Design the cover of a 300 mm gate valve's chest, which also carries stem seal and yoke. Heights are from its joint face on the stem's axis; x runs along the pipe.

The body's joint is 290 × 470 mm with 58 mm corners. Its 20 M16 studs stand at x ±119, every 60 mm from y −180 to 180, and at y ±213, x −60, 0, 60. The open wedge, a 323 mm disc, is centred at height 0.

A backseat bush, M48 × 1.5 with a 60 mm rim, faces down at 167. Packing, 52 mm outside, fills 187 to 259; sealing water enters at 211 through an M14 × 1.5 port. M12 eye bolts hinge at x ±58, height 241. The yoke sits at 274, bored 80 mm, with M12 bolts at x ±66, y ±45.

Loads: 15 bar test, 56 kN stem thrust. Medium up to 425 °C. 300 yearly, no permanent dies.

The cover must hold 15 bar, clear the raised wedge and pass the stem thrust to the body. Cast steel takes the heat, and sand casting needs only patterns; the outside has 1.5° of draft.

The roof is an arch of 190 mm radius with an 11 mm wall. It follows the round wedge and carries pressure mainly as hoop tension: 1.5 × 179 / 11 = 24 MPa. The flat end walls still bend, so a 68 mm edge radius shortens their span. Inside, the crown at 166 mm clears the wedge by 4.5 mm.

The flange is spot-faced to 32 mm under the nuts. Pressure on the 238 × 426 mm between stud lines gives 152 kN; with the thrust, each stud takes (152 + 56) / 20 = 10.4 kN.

A 90 mm neck leaves 19 mm of wall round the packing, 14.5 mm at the eye bolts' slots. The box is 91 mm deep, so 19 mm remain above the packing to guide the gland. An 80 mm spigot on the same axis centres the yoke.

CAD program (FreeCAD, mm):

```python
"""Bonnet."""

import math
import FreeCAD as App
import Part
from FreeCAD import Vector

FLANGE_D = 445
DRAFT = 1.5
CHEST_X = 97
CHEST_Y = 190
JOINT_X, JOINT_Y, JOINT_R, JOINT_T, BODY_TOP = 145, 235, 58, 32, 309
STUD_X, STUD_Y, STUD_PITCH, STUD_HOLE, NUT_LAND = 119, 213, 60, 18, 32
STUDS = [(s * STUD_X, k * STUD_PITCH) for s in (-1, 1) for k in range(-3, 4)] + [(k * STUD_PITCH, s * STUD_Y) for s in (-1, 1) for k in (-1, 0, 1)]
SEAT_D = 322
STROKE = 312
SLOT_DEPTH = 39
CONE_Z = 44
GASKET_T, DOME_EDGE, DOME_WALL = 3, 68, 11  # gasket and wall
DOME_H = 177
NECK_D, BONNET_H, FOOT_D, FOOT_T, FOOT_BOLT_X, FOOT_BOLT_Y = 90, 274, 190, 23, 66, 45
SPIGOT_D, SPIGOT_H = 80, 4  # centres the yoke
BOX_D = 52
BOX_FLOOR = 187
PACKING_H = 8
LANTERN_H = 16
BUSH_THREAD = 48
BUSH_D = 60
BUSH_RIM = 6
PORT_X, PORT_Z = 52, BOX_FLOOR + 2 * PACKING_H + LANTERN_H / 2  # seal water, ISO 9974 M14 x 1.5
EYE_X, EYE_Z, EYE_SLOT, EYE_ROOT, EYE_FLOOR, LUG_X, LUG_W = 58, 241, 15, 40.5, 226, 73, 40
LAND_H = 10
AXIS_Z = FLANGE_D / 2
BONNET_Z = AXIS_Z + BODY_TOP + GASKET_T
SLOT_Z = SEAT_D / 2 - SLOT_DEPTH
BUSH_Z = AXIS_Z + SLOT_Z + CONE_Z + STROKE + 1 - BONNET_Z
PITCH = {2.5: 0.45, 3: 0.5, 4: 0.7, 5: 0.8, 6: 1, 8: 1.25, 12: 1.75, 14: 1.5, 40: 1.5, 56: 1.5}
PIN_PRESS = 0.03
DOWN = Vector(0, 0, -1)


def corners(x, y):
    return [(x, y), (-x, y), (-x, -y), (x, -y)]


def rounded(points):
    """A closed wire through points given as (vector, corner radius)."""
    bends = []
    for i, (p, r) in enumerate(points):
        if not r:
            bends.append((p, None, p))
            continue
        u = (points[i - 1][0] - p).normalize()
        v = (points[(i + 1) % len(points)][0] - p).normalize()
        half = u.getAngle(v) / 2
        reach = r / math.tan(half)
        middle = p + (u + v).normalize() * (r / math.sin(half) - r)
        bends.append((p + u * reach, middle, p + v * reach))
    edges = []
    for i, (start, middle, end) in enumerate(bends):
        if middle is not None:
            edges.append(Part.Arc(start, middle, end).toShape())
        edges.append(Part.LineSegment(end, bends[(i + 1) % len(bends)][0]).toShape())
    return Part.Wire(edges)


def turned(outside):
    """A solid about z. The profile rises, as (diameter, height) or (diameter, height, corner radius)."""
    outline = outside + [(0, outside[-1][1]), (0, outside[0][1])]
    section = rounded([(Vector(p[0] / 2, 0, p[1]), p[2] if len(p) == 3 else 0) for p in outline])
    return Part.Face(section).revolve(Vector(0, 0, 0), Vector(0, 0, 1), 360)


def plain(d, start, end):
    return [(d, start), (d, end)]


def bore(d, depth, top, direction=DOWN):
    return Part.makeCylinder(d / 2, depth, top, direction)


def tapped(d, depth, top, direction=DOWN):
    return [bore(d, depth, top, direction), bore(d - PITCH[d], depth + 3 * PITCH[d], top, direction)]


def key(width, height, length):
    r = width / 2
    x = length / 2 - r
    slot = Part.Wire([
        Part.LineSegment(Vector(-x, -r, 0), Vector(x, -r, 0)).toShape(),
        Part.Arc(Vector(x, -r, 0), Vector(x + r, 0, 0), Vector(x, r, 0)).toShape(),
        Part.LineSegment(Vector(x, r, 0), Vector(-x, r, 0)).toShape(),
        Part.Arc(Vector(-x, r, 0), Vector(-x - r, 0, 0), Vector(-x, -r, 0)).toShape(),
    ])
    return Part.Face(slot).extrude(Vector(0, 0, height))


def drafted(x, y, r=0):
    """An oblong of half sizes x and y, widest at the parting y = 0, with corners r."""
    end = x - y * math.tan(math.radians(DRAFT))
    plan = [(x, 0, 0), (end, y, r), (-end, y, r), (-x, 0, 0), (-end, -y, r), (end, -y, r)]
    return Part.Face(rounded([(Vector(px, py, 0), pr) for px, py, pr in plan]))


def slab(thickness, y, x, z=0):
    """A plate of these half sizes about height z, thickest at y = 0."""
    section = drafted(thickness, y).rotated(Vector(0, 0, 0), Vector(0, 1, 0), 90)
    return section.translated(Vector(-x, 0, z)).extrude(Vector(2 * x, 0, 0))


FOOT_BOLTS = corners(FOOT_BOLT_X, FOOT_BOLT_Y)


def dome(wall):
    """The bonnet's arch, that much inside its outer face."""
    x, y = CHEST_X - wall, CHEST_Y - wall
    arch = turned([(2 * y, side * (x + 1), DOME_EDGE - wall) for side in (-1, 1)])
    arch.Placement = App.Placement(Vector(0, 0, DOME_H - CHEST_Y), App.Rotation(Vector(0, 1, 0), 90))
    return arch.common(drafted(x, JOINT_Y).extrude(Vector(0, 0, BONNET_H)))


def lug_section(y):
    inset = abs(y) * math.tan(math.radians(DRAFT))
    return rounded([(Vector(x, y, EYE_Z + 4 + z), 14 - inset) for x, z in corners(LUG_X - inset, 19 - inset)])


def bonnet_outside():
    neck_top = BONNET_H - FOOT_T
    joint = slab(JOINT_T + 8, JOINT_Y + 1, JOINT_X + 1)
    joint = joint.common(drafted(JOINT_X, JOINT_Y, JOINT_R).extrude(Vector(0, 0, 2 * JOINT_T)))
    bonnet = joint.fuse(dome(0)).removeSplitter()

    # foot of the dome, on the joint flange
    foot_edges = []
    for e in bonnet.Edges:
        c = e.CenterOfMass
        if JOINT_T < c.z < JOINT_T + 9 and abs(c.x) < CHEST_X + 1 and abs(c.y) < CHEST_Y + 1:
            foot_edges.append(e)
    bonnet = bonnet.makeFillet(5, foot_edges)

    neck = turned([(176, 110), (NECK_D, 184, 40), (NECK_D, neck_top - 18, 10), (NECK_D + 28, neck_top), *plain(SPIGOT_D, neck_top, BONNET_H + SPIGOT_H)])
    bonnet = bonnet.fuse(neck).removeSplitter()

    # foot of the neck, on the dome; the short edge there is the cone's seam
    neck_edges = []
    for e in bonnet.Edges:
        c = e.CenterOfMass
        if DOME_H - 12 < c.z < DOME_H - 1 and 30 < math.hypot(c.x, c.y) < 60 and e.Length > 10:
            neck_edges.append(e)
    bonnet = bonnet.makeFillet(20, neck_edges)

    # yoke flange
    foot = slab(FOOT_T + 4, FOOT_D, FOOT_D, BONNET_H).common(Part.makeCylinder(FOOT_D / 2, BONNET_H))
    # lugs for the eye bolts
    lugs = Part.makeLoft([lug_section(y) for y in (-LUG_W / 2, 0, LUG_W / 2)], True, True)
    boss = Part.makeCylinder(13, PORT_X + 2, Vector(0, 0, PORT_Z), Vector(-1, 0, 0))
    return bonnet.fuse(foot).fuse(lugs).fuse(boss).removeSplitter()


NUT_SEATS, NUT_SEAT_D = corners(88, 60), 80  # milled under the flange
STUFFING_BOX = [*plain(BUSH_D + 16, 140, BUSH_Z + BUSH_RIM), *plain(BUSH_THREAD, BUSH_Z + BUSH_RIM, BOX_FLOOR), *plain(BOX_D, BOX_FLOOR, BONNET_H + SPIGOT_H)]

bonnet = bonnet_outside()
bonnet = bonnet.cut([dome(DOME_WALL), turned(STUFFING_BOX)])

bonnet = bonnet.cut([bore(NUT_LAND, 10, Vector(x, y, JOINT_T + 10)) for x, y in STUDS])
bonnet = bonnet.cut([bore(STUD_HOLE, JOINT_T + 10, Vector(x, y, JOINT_T + 10)) for x, y in STUDS])

bonnet = bonnet.cut([bore(13.5, FOOT_T, Vector(x, y, BONNET_H)) for x, y in FOOT_BOLTS])
bonnet = bonnet.cut([bore(NUT_SEAT_D, LAND_H, Vector(x, y, BONNET_H - FOOT_T)) for x, y in NUT_SEATS])

slot = key(EYE_SLOT, 60, 2 * (FOOT_D / 2 - EYE_ROOT))
bonnet = bonnet.cut([slot.translated(Vector(x, 0, EYE_FLOOR)) for x in (-FOOT_D / 2, FOOT_D / 2)])
bonnet = bonnet.cut([bore(12 - PIN_PRESS, FOOT_D, Vector(x, -FOOT_D / 2, EYE_Z), Vector(0, 1, 0)) for x in (-EYE_X, EYE_X)])

port, inward = Vector(-PORT_X, 0, PORT_Z), Vector(1, 0, 0)
bonnet = bonnet.cut(Part.makeCylinder(14, 3, port, Vector(-1, 0, 0)))
bonnet = bonnet.cut([*tapped(14, 14, port, inward), bore(6, PORT_X, port, inward)])

result = bonnet.removeSplitter()
Part.show(result)
```
